At a welding robot's elbow, cables and hoses arc from one arm to the next and need a hold well clear of the housing. This part carries their clamp.

Datum: the first of two M8 threads in the housing's flat pad; z points away from the pad.
- M8 threads, 12 mm deep, at (0, 0) and (0, −28).
- Clamp: its flat underside sits at about z = 110, centred on x = 181, y = 70. The bundles cross it at 30° to the x axis. Two M6 screws stand 53 mm either side of the centre, square to the bundles, and need threads here.
- Another plate covers the pad beyond y = 24, about 15 mm high with its screws.
- Load: 150 N in any direction, 30 mm above the clamp's underside, reversing with every move.
- Spatter and water splashes. Yearly need: 400.

The clamp sits 110 mm above the pad and 181 mm to the side, which a Z-shaped strip reaches with two opposite 90° bends. One laser-cut blank of S355 does it without a weld, which suits a load that reverses.

Thickness is 6.35 mm. An M6 thread then has a full diameter of engagement, so the clamp needs no nuts. The weakest section is the foot across its two 9 mm holes: in the worst direction 150 N × √(181² + 140²) mm = 34 N m on 38 mm of net width gives about 135 MPa. As the load reverses, the limit is not the 355 MPa yield but the fatigue strength in bending, about 200 MPa with a rolled surface. The tightened screw heads shield the edges of the holes; just beyond the heads, the full 56 mm of width sees about 90 MPa, less than half of that limit.

The foot is 56 mm wide and ends at y = 14, 10 mm short of the neighbouring plate. Both bends have a 10 mm inside radius. Beyond the second bend the blank turns sideways and widens into a head under the slanted clamp. The M6 holes are tapped in that head, and tumbling takes off the burrs. Paint then keeps the splashes from rusting the steel; the threads are plugged while it goes on.

CAD program (FreeCAD, mm):

```python
"""Elbow bracket. The brief's datum, the first M8 thread, lies at (0, -10, 0) here; the axes point the same way."""

import math
import FreeCAD as App
import Part
from FreeCAD import Vector


def polar(d, angles, about=(0, 0)):
    return tuple((about[0] + d / 2 * math.cos(math.radians(a)), about[1] + d / 2 * math.sin(math.radians(a))) for a in angles)


CLAMP_SCREW = 53  # the x of the screw at each end
BRACKET_T = 6.35
BEND_R = round(1.5 * BRACKET_T)
ELBOW_BRACKET_SPOTS = ((290, 10), (290, 38))
CORNERS = ((-16, -52, 6), (150, -52, 6), (205, -14, 30), (300, -14, 10), (332, 8, 10), (258, 136, 10), (218, 114, 10), (205, 50, 40), (150, 4, 6), (-16, 4, 6))
BENDS = ((24, 90), (121, -90))  # each bend is (x at which it starts, angle)
ELBOW_CLAMP, ELBOW_CLAMP_ANGLE = (272, 60), 30  # on the bracket's flat
ELBOW_THREADS = polar(2 * CLAMP_SCREW, (90 + ELBOW_CLAMP_ANGLE, 270 + ELBOW_CLAMP_ANGLE), ELBOW_CLAMP)
HOLES = ((tuple((0, -z) for _, z in ELBOW_BRACKET_SPOTS), 9), (ELBOW_THREADS, 6))  # (spots, diameter)


def allowance(angle):
    return math.radians(abs(angle)) * (BEND_R + 0.43 * BRACKET_T)


def outline(corners):
    """A polygon; the third number rounds that corner."""
    points = [Vector(u, v, 0) for u, v, _ in corners]
    arcs = []
    for i, (_, _, r) in enumerate(corners):
        corner = points[i]
        back = (points[i - 1] - corner).normalize()
        ahead = (points[(i + 1) % len(points)] - corner).normalize()
        half = back.getAngle(ahead) / 2
        reach = r / math.tan(half)
        middle = corner + (back + ahead).normalize() * (r / math.sin(half) - r)
        arcs.append((corner + back * reach, middle, corner + ahead * reach))
    edges = []
    for i, arc in enumerate(arcs):
        edges.append(Part.Arc(*arc).toShape())
        edges.append(Part.LineSegment(arc[2], arcs[(i + 1) % len(arcs)][0]).toShape())
    return Part.Face(Part.Wire(edges))


def blank():
    """The flat sheet with its holes."""
    drills = [Part.makeCylinder(d / 2, BRACKET_T + 2, Vector(u, v, -1)) for spots, d in HOLES for u, v in spots]
    return outline(CORNERS).extrude(Vector(0, 0, BRACKET_T)).cut(drills)


def folded():
    """Flange by flange and bend by bend."""
    flat, start = blank(), -1000
    at = App.Placement()  # where the flat lies after the bends so far
    parts = []
    for x, angle in (*BENDS, (1000, 0)):
        flange = flat.common(Part.makeBox(x - start, 2000, BRACKET_T + 2, Vector(start, -1000, -1))).Solids[0]
        parts.append(flange.transformed(at.toMatrix()))
        if angle:
            z = BRACKET_T + BEND_R if angle > 0 else -BEND_R
            end = max(flange.Faces, key=lambda f: f.CenterOfMass.x)
            bend = end.revolve(Vector(x, 0, z), Vector(0, -1 if angle > 0 else 1, 0), abs(angle))
            parts.append(bend.transformed(at.toMatrix()))
            turn = App.Placement(Vector(x, 0, z), App.Rotation(Vector(0, 1, 0), -angle))
            at = at * turn * App.Placement(Vector(-x - allowance(angle), 0, -z), App.Rotation())
            start = x + allowance(angle)
    return parts[0].multiFuse(parts[1:]).removeSplitter()


result = folded()
Part.show(result)
```
